Fitters reach past a servo motor whose anodised aluminium housing can be at 105 °C, and they need a triangular yellow warning sign on its side. The flat there is 45 mm high and 111 mm long. It gets hosed down and wiped, and the sign must stay on and readable from arm's length for the motor's life. Plan for 20,000 a year.

Paper would soak and vinyl would shrink at 105 °C. Polyester film bears both the heat and the hose, so I use self-adhesive PET, 0.15 mm thick. That is thin enough for a cloth to pass over its edge without catching.

The sign is an equilateral triangle with sides of 16 mm before rounding. It is about 13 mm high, which can be read at arm's length and takes under a third of the flat's height. Sharp tips are where a label starts to peel, so each corner has a radius of 1 mm. The outline is cut with a steel-rule die.

A blank yellow triangle wouldn't tell a fitter that the housing is hot. So the yellow film is printed with a black border along its edge and, as large as fits inside that, the black hot-surface symbol of ISO 7010, W017. A clear polyester film over the print keeps hose and cloth off the ink, and counts toward the 0.15 mm. The die cuts last, in register with the border.

CAD program (CadQuery, mm):

```python
"""Warning label."""

import cadquery as cq
from math import sqrt

FILM = 0.15  # yellow film, printed in black with a border and ISO 7010 W017, and the clear film over it
TRIANGLE_SIDE = 16

result = (
    cq.Workplane("XY")
    .transformed(rotate=(0, 0, 90))
    .polygon(3, 2 * TRIANGLE_SIDE / sqrt(3))
    .extrude(FILM)
    .edges("|Z")
    .fillet(1)
)
```
